- Left frame member of a spraying drone, between front and rear arm corners; 2,000 yearly. Outdoors, chemicals.
- Datum: its centre; x right, y forward, z up, mm.
- Ends: fitting shoulders at y ±236; bonded plugs 24.7 × 61.7 × 40, M4 threads above and below at y ±205, ±227.
- Top, z +36: weighing sensors, M3 at y -61, -23, 153, 191, leads at -42, 172; battery guide, M4 at -184, -158.
- Underside, z -36: leg seats, M4 at x -7.5 and 2.5, y -136, -119, 147, 164; tank stops and hose clamps, M4 at x -8, y -61, -47, -26, 78, 98, 112; hose grommets, 21 mm, at y -98, -6.
- Outer face, x -15: arm clips, M4 at y -131, -117 (z -24, -12) and 129, 143 (z 12, 24).
- Inner face: cable grommet, 24 mm, y -171, z -16.
- Bending: 300 N m, upright plane.

Hoses and power leads run inside, and neighbours screw on from three sides, so this is a closed box: 30 × 72 mm in extruded 6063-T6, sawn to 472 mm, jig-drilled and anodised.

Most screws enter from above or below. The top and bottom walls are therefore 5 mm thick and take M3 and M4 threads directly. The sides are 2.5 mm, too thin for a good M4 thread, so the arm clips get 6 mm holes for rivet nuts.

The hose holes decide the strength: each takes 21 of the 30 mm of the lower flange. About 6,700 mm³ is left there, so 300 N m gives 45 MPa, well under the yield of about 170. The cable hole is in the inner side wall, nearer the neutral axis, where it costs little.

CAD program (CadQuery, mm):

```python
"""Left beam."""

import cadquery as cq

CLEARANCE = {2.5: 2.9, 3: 3.4, 4: 4.5, 5: 5.5, 6: 6.6, 8: 9.0}
BEAM_Z, BEAM_W, BEAM_H = 540, 30, 72
BEAM_SIDE, BEAM_FLANGE = 2.5, 5  # walls
SIDE_END = 236
PLUG_BOLTS = (9, 31)
SKID_Y = 14
SKID_TOP = 183  # half the distance between the legs where they meet the beam
SEAT_BOLTS = [(x, back) for x in (-2.5, 7.5) for back in (33, 50)]  # x counts outward
CLIPS = [(-124, 1), (136, -1)]
CLIP_SCREWS = [(y, z) for y in (-7, 7) for z in (-24, -12)]
LOOP_SCREW_X = 8
RIVET_NUT_D = 6
SENSOR_Y = (-42, 172)
SENSOR_SCREWS = 19
RETAINER_Y = (-54, 105)
RETAINER_SCREWS = [(8, y) for y in (-7, 7)]
HOSE_TEE_Y = -6
HOSE_INLET_D = 21
HOSE_INLETS, HOSE_CLAMPS = (HOSE_TEE_Y, -98), (HOSE_TEE_Y - 20, 78)  # the front and the rear arm's hose go into the side beam
BATTERY_Y = -171
GUIDE_SCREWS = 13
POWER_HOLE_Z, POWER_HOLE_D = 524, 24


def plug_bolts(end):
    """Places along a beam of the bolts that hold it on its two plugs."""
    return [s * (end - back) for s in (-1, 1) for back in PLUG_BOLTS]


# Faces to drill from: the bottom's x counts outward, the outer side has the coordinates (z, y)
top = cq.Workplane("XY", origin=(0, 0, BEAM_H / 2))
bottom = cq.Workplane(cq.Plane(origin=(0, 0, -BEAM_H / 2), xDir=(-1, 0, 0), normal=(0, 0, -1)))
outer = cq.Workplane(cq.Plane(origin=(-BEAM_W / 2, 0, 0), xDir=(0, 0, 1), normal=(-1, 0, 0)))
inner = cq.Workplane("YZ", origin=(BEAM_W / 2, 0, 0))
flange_depth, side_depth = BEAM_FLANGE + 2, BEAM_SIDE + 2

plug_points = [(0, y) for y in plug_bolts(SIDE_END)]
sensor_points = [(0, y + s * SENSOR_SCREWS) for y in SENSOR_Y for s in (-1, 1)]
guide_points = [(0, BATTERY_Y + s * GUIDE_SCREWS) for s in (-1, 1)]
seat_points = [(x, SKID_Y + s * (SKID_TOP - back)) for s in (-1, 1) for x, back in SEAT_BOLTS]
clip_points = [(s * dz, y + dy) for y, s in CLIPS for dy, dz in CLIP_SCREWS]
clamp_points = [(LOOP_SCREW_X, y) for y in HOSE_CLAMPS]
retainer_points = [(x, y + dy) for y in RETAINER_Y for x, dy in RETAINER_SCREWS]

# Rectangular tube along y
inside = (
    cq.Workplane("XY")
    .box(BEAM_W - 2 * BEAM_SIDE, 2 * SIDE_END, BEAM_H - 2 * BEAM_FLANGE)
    .edges("|Y")
    .fillet(0.5)
)
beam = cq.Workplane("XY").box(BEAM_W, 2 * SIDE_END, BEAM_H).edges("|Y").fillet(2).cut(inside)

# Top flange; threads are cut at their major diameter
beam = (
    beam.copyWorkplane(top)
    .pushPoints(plug_points)
    .cskHole(CLEARANCE[4], 9, 90, depth=flange_depth)
    .copyWorkplane(top)
    .pushPoints(sensor_points)
    .hole(3, flange_depth)
    .copyWorkplane(top)
    .pushPoints(guide_points)
    .hole(4, flange_depth)
    .copyWorkplane(top)
    .pushPoints([(0, y) for y in SENSOR_Y])
    .hole(5, flange_depth)
)

# Bottom flange
beam = (
    beam.copyWorkplane(bottom)
    .pushPoints(plug_points)
    .cskHole(CLEARANCE[4], 9, 90, depth=flange_depth)
    .copyWorkplane(bottom)
    .pushPoints(seat_points + clamp_points + retainer_points)
    .hole(4, flange_depth)
    .copyWorkplane(bottom)
    .pushPoints([(0, y) for y in HOSE_INLETS])
    .hole(HOSE_INLET_D, flange_depth)
)

# Side walls
beam = (
    beam.copyWorkplane(outer)
    .pushPoints(clip_points)
    .cskHole(RIVET_NUT_D, RIVET_NUT_D + 1, 90, depth=side_depth)
    .copyWorkplane(inner)
    .pushPoints([(BATTERY_Y, POWER_HOLE_Z - BEAM_Z)])
    .hole(POWER_HOLE_D, side_depth)
)

result = beam
```
